At the wrist of a spray robot a motor stands upright in a small cast body, and its top end needs a lid. Datum: the motor's axis, and the shoulder the lid sits on.
- Body: 57 mm wide, from 38 mm in front to 45 mm behind. Above the shoulder rises a spigot 10 mm high, 50.7 mm wide, from 34.85 in front to 41.85 behind, corners 5 mm. In its rear face are two M3 threads, ±14 mm, 5 mm up.
- Inside: the motor's encoder, 36 mm across, reaches 15 mm up. An earth screw 30 mm behind reaches 14 mm.
- The body tilts about a cross axis 39 mm below the shoulder, inside a fork 59 mm wide. The fork's root is 78 mm from that axis, with 11 mm corner radii.
- Paint mist and water; 200 a year.

The lid has to clear the encoder inside and the fork outside, with little between. I make it 20 mm high with a 3.5 mm roof, so its ceiling is 1.5 mm above the encoder.

The top edges at front and back are cut off by 7 mm facets. The highest corner then swings at 70 mm, 8 mm short of the fork's root. The side edges have 3 mm chamfers for the fork's rounded corners.

The hollow has two steps: a wide one that fits over the spigot with 0.15 mm of play, and a narrower one above for the encoder. One straight pocket up to the ceiling would break through both facets.

Two screws go in through the 3 mm rear wall, so none stands on top. The 0.15 mm gap and the screw holes both lead to the encoder, and bare they would let in water and paint mist: the lid goes on with polysulphide sealant all round the shoulder and under both screw heads. This stands paint solvents, and has no silicone, which would leave craters in the paint. The screws don't pull the lid down, so it is pressed onto the shoulder while they are tightened. The fork is only 1 mm away on each side, so what squeezes out there is wiped off with a strip of card before it sets. To open the lid, the screws come out and the sealant is cut with a thin blade at front and back. Along most of the sides the fork keeps the blade out; there the sealant tears as the lid is prised up, a little at each end in turn. It is laid anew each time the lid goes back on. It is milled from 6061, open side first; at 200 a year a block this small needs no casting pattern.

The part in build123d (millimetres):

```python
"""Tilt cap. The origin is where the motor's axis meets the cross axis, so the shoulder lies at z = 39; z points up and -y to the front."""

import math
from typing import NamedTuple
from build123d import *

DRILL_POINT = 140
PITCH = {3: 0.5, 4: 0.7, 5: 0.8, 6: 1, 8: 1.25, 10: 1.5, 12: 1.75, 20: 1.5}
TAP_DRILL = {3: 2.5, 4: 3.3, 5: 4.2, 6: 5, 8: 6.8, 10: 8.5, 12: 10.2, 20: 18.5}
CLEAR = {3: 3.4, 4: 4.5, 5: 5.5, 6: 6.6, 8: 9, 10: 11, 12: 13.5, 16: 18}
WAYS = {"+X": (1, 0, 0), "-X": (-1, 0, 0), "+Y": (0, 1, 0), "-Y": (0, -1, 0), "+Z": (0, 0, 1), "-Z": (0, 0, -1)}
CUT = Mode.SUBTRACT


class Holes(NamedTuple):
    """Like holes in one face. way points out of the face; sink is a counterbore's diameter and depth."""
    points: tuple
    way: str
    d: float
    depth: float
    tapped: bool = False
    blind: bool = False
    sink: tuple = (0, 0)
    reamed: bool = False


def clear(points, way, size, depth, sink=(0, 0)):
    return Holes(tuple(points), way, CLEAR[size], depth, sink=sink)


def facing(way, origin=(0, 0, 0)):
    """A plane whose z points that way."""
    return Plane(origin, x_dir=(0, 1, 0) if way[1] == "X" else (1, 0, 0), z_dir=WAYS[way])


def on(axis, level, spots):
    """Points on the face at that level of an axis; spots are the other two coordinates, in the order x, y, z."""
    k = "XYZ".index(axis)
    return tuple((*spot[:k], level, *spot[k:]) for spot in spots)


def oblong(u0, u1, v0, v1, r=0):
    return [(u0, v0, r), (u1, v0, r), (u1, v1, r), (u0, v1, r)]


def bends(outline):
    """For each corner (u, v, radius) of a closed outline: where its arc starts, its middle, where it ends, its radius (negative clockwise)."""
    out = []
    for before, corner, after in zip(outline[-1:] + outline[:-1], outline, outline[1:] + outline[:1]):
        p, r = Vector(*corner[:2]), corner[2] if len(corner) > 2 else 0
        a, b = (Vector(*before[:2]) - p).normalized(), (Vector(*after[:2]) - p).normalized()
        if not r:
            out.append((p, p, p, 0))
            continue
        half = math.acos(a.dot(b)) / 2
        out.append((p + a * (r / math.tan(half)), p + (a + b).normalized() * (r / math.sin(half) - r), p + b * (r / math.tan(half)), math.copysign(r, b.cross(a).Z)))
    return out


def sketch(outline, at=Plane.XY):
    """The face inside an outline of corners (u, v) or (u, v, radius); it looks along the plane's z."""
    turns, edges = bends(list(outline)), []
    for (start, middle, end, r), following in zip(turns, turns[1:] + turns[:1]):
        if r:
            edges.append(Edge.make_three_point_arc(start, middle, end))
        if (following[0] - end).length > 1e-6:
            edges.append(Edge.make_line(end, following[0]))
    face = Face(Wire(edges))
    return at.from_local_coords(face if face.normal_at().Z > 0 else -face)


def slab(outline, z0, z1, at=Plane.XY, mode=Mode.ADD):
    return extrude(sketch(outline, at.offset(z0)), z1 - z0, dir=at.z_dir, mode=mode)


def drill_size(holes):
    return TAP_DRILL[holes.d] if holes.tapped else round(holes.d - 0.2, 1) if holes.reamed else holes.d


def drilled_depth(holes):
    """How deep the drill's full diameter goes: three pitches past a blind thread, and 0.6 past a reamer."""
    return holes.depth + holes.blind * (3 * PITCH[holes.d] if holes.tapped else 0.6 * holes.reamed)


def cut_holes(*patterns, above=0):
    for holes in patterns:
        r, (sink, sunk) = holes.d / 2, holes.sink
        profile = [(0, above), (sink / 2, above), (sink / 2, -sunk), (r, -sunk)] if sink else [(0, above), (r, above)]
        profile = [p for k, p in enumerate(profile) if p not in profile[:k]] + [(r, -holes.depth)]
        if holes.blind and (holes.tapped or holes.reamed):
            r = drill_size(holes) / 2
            profile += [(r, -holes.depth), (r, -drilled_depth(holes))]
        profile.append((0, -drilled_depth(holes) - holes.blind * r / math.tan(math.radians(DRILL_POINT / 2))))
        tool = Solid.revolve(sketch(profile, Plane.XZ), 360, Axis.Z)
        add([tool.moved(facing(holes.way, p).location) for p in holes.points], mode=CUT)


ALONG_X = Plane.YZ
TILT_HALF = 28.5
TILT_FRONT = -38
TILT_BACK = 45
TILT_SHOULDER = 39
TILT_RIM = 49
CAP_TOP = 59
CAP_WALL = 3
CAP_SPOTS = [(-14, 44), (14, 44)]
CAP_OUTLINE = oblong(-TILT_HALF, TILT_HALF, TILT_FRONT, TILT_BACK, 5)
CAP_POCKET = oblong(CAP_WALL - TILT_HALF, TILT_HALF - CAP_WALL, TILT_FRONT + CAP_WALL, TILT_BACK - CAP_WALL, 4.5)
CAP_CHAMFER, CAP_FACET, CAP_STEP, CAP_FLOOR = 3, 7, TILT_RIM + 1, CAP_TOP - 3.5      # the facets are on its front and back
CAP_DOME = oblong(CAP_WALL - TILT_HALF, TILT_HALF - CAP_WALL, TILT_FRONT + CAP_FACET + 2, TILT_BACK - CAP_FACET - 2, 4.5)
CAP_HOLES = clear(on("Y", TILT_BACK, CAP_SPOTS), "+Y", 3, CAP_WALL)      # sealant, not drawn, goes under the screw heads and all round the shoulder

with BuildPart() as cap:
    slab(CAP_OUTLINE, TILT_SHOULDER, CAP_TOP)
    chamfer(cap.faces().sort_by(Axis.Z)[-1].edges(), CAP_CHAMFER)
    for y, way in ((TILT_FRONT, 1), (TILT_BACK, -1)):
        slab([(y, CAP_TOP - CAP_FACET), (y + way * CAP_FACET, CAP_TOP), (y, CAP_TOP)], -TILT_HALF, TILT_HALF, ALONG_X, CUT)
    slab(CAP_POCKET, TILT_SHOULDER, CAP_STEP, mode=CUT)
    slab(CAP_DOME, CAP_STEP, CAP_FLOOR, mode=CUT)
    cut_holes(CAP_HOLES)

result = cap.part
```
